The main shaft of a circuit breaker leaves its sealed lid through a 3 mm stainless end wall. This housing carries it there. Sizes run along the shaft from the wall's inner face.

- Inward: a 6006 ball bearing (30 × 55 × 13) lies at 9 to 22 mm. It locates the shaft both ways, and is held by a 55 × 2 bore circlip (groove Ø58).
- A circlip of Ø36 on the shaft lies against each side of the bearing.
- Outward: a 25 × 42 × 7 shaft seal lies at 11 to 18 mm.
- The mechanism's 4 mm back plate lies at 15 to 19 mm. Its Ø52 hole must be centred on the shaft.
- The bearing must be in line with another in the lid's far end.
- Three rods pull the shaft with 1,116 N each, and half reaches this end: 1,674 N.
- The roof is 32 mm above the axis at the wall, and bends into it with an inside radius of 3 mm.
- Outdoors, IP54; 600 a year.

One piece holds the bearing, the seal and the back plate, so all three share one axis. It is turned from hollow 304 bar and welded into the stainless wall.

Inside the lid, the body is Ø63 and 27 mm long. That leaves 4 mm of wall round the bearing and 2.5 mm behind the circlip groove, and fits under the roof at 32 mm. The bend leaves the wall flat only to 29.5 mm above the axis, so the body's edge there has a 2 mm chamfer, which ends its flat face at 29.5 mm. With a 1 mm chamfer the face would reach 30.5 mm, and its edge would ride on the bend and hold the face up to 0.2 mm off the wall. The bearing sits between a shoulder and the circlip, which locates the shaft both ways. Its seat is Ø54.98, a light press.

A pilot runs 19 mm outward, through the wall and flush with the back plate's front. At Ø51.94 it has 0.06 mm of play in the plate's hole. Its Ø42 bore lets the shaft's Ø36 circlip pass and is also the seal's seat.

Welding would pull a finished seat out of line. So the seat is left small and bored in the welded lid, true to the pilot and in line with the far bearing.

The model, in build123d:

```python
"""Drive bearing housing. Its 6006 locates the main shaft. Its pilot holds the shaft seal, and centres the mechanism's frame on the shaft."""

from build123d import *

BORE_CLIP = {47: (49.5, 1.75), 55: (58, 2)}  # DIN 472 by bore: groove, thickness
DRIVE_BEARING_D = 55
DRIVE_BEARING_W = 13
RUN = 0.06
PRESS = 0.04
TIGHT_SEAT = -PRESS / 2
LID_L = 640
LID_T = 3
LID_HOUSING_H = 22
HOUSING_RIM = 5
DRIVE_HOUSING_D = 63
PILOT_D = 52
PILOT_BORE = 42
BOX_X = -332
PLATE_T = 4


def outline(points, plane=Plane.XY):
    """A polygon through (x, y) or (x, y, corner radius)."""
    with BuildSketch(plane) as sketch:
        Polygon(*[p[:2] for p in points], align=None)
        for x, y, radius in (p for p in points if len(p) == 3):
            fillet(sketch.vertices().sort_by_distance((x, y, 0))[0], radius)
    return sketch.sketch


def half_section(points):
    """(radius, z) points of a round piece."""
    return outline(points, Plane.XZ)


def groove(d, z, wide, inside=False):
    """Half section of a groove whose floor has the diameter d."""
    mouth = 0 if inside else d
    return half_section([(d / 2, z), (mouth, z), (mouth, z + wide), (d / 2, z + wide)])


def bearing_seat(d, wide, height, top, relief, stock, fit=TIGHT_SEAT):
    """Corners of a seat for a bearing that ends at this height, from its mouth at top inward. Stock is what is bored out of a side after welding."""
    seat, floor = (d + fit) / 2, height - wide
    return [(seat + 0.5, top), (seat - stock, top - 1 - 2 * stock), (seat - stock, floor), (relief / 2 + 0.5, floor), (relief / 2, floor - 1)]


def bore_clip_groove(d, height):
    floor, thick = BORE_CLIP[d]
    return groove(floor, height, thick + 0.1, inside=True)


stock = 0

top, outer, pilot, end = LID_HOUSING_H + HOUSING_RIM, DRIVE_HOUSING_D / 2, (PILOT_D - RUN) / 2, BOX_X + LID_L / 2 - LID_T - PLATE_T
with BuildPart() as housing:
    revolve(half_section([(pilot - 1, end), (pilot, end + 1), (pilot, 0), (outer - 2, 0), (outer, 2), (outer, top - 1), (outer - 1, top),  # the 2 mm chamfer clears the bend between wall and roof
                          *bearing_seat(DRIVE_BEARING_D, DRIVE_BEARING_W, LID_HOUSING_H, top, PILOT_BORE, stock), (PILOT_BORE / 2, end + 1), (PILOT_BORE / 2 + 0.5, end)]))
    revolve(bore_clip_groove(DRIVE_BEARING_D, LID_HOUSING_H), mode=Mode.SUBTRACT)

result = housing.part
```
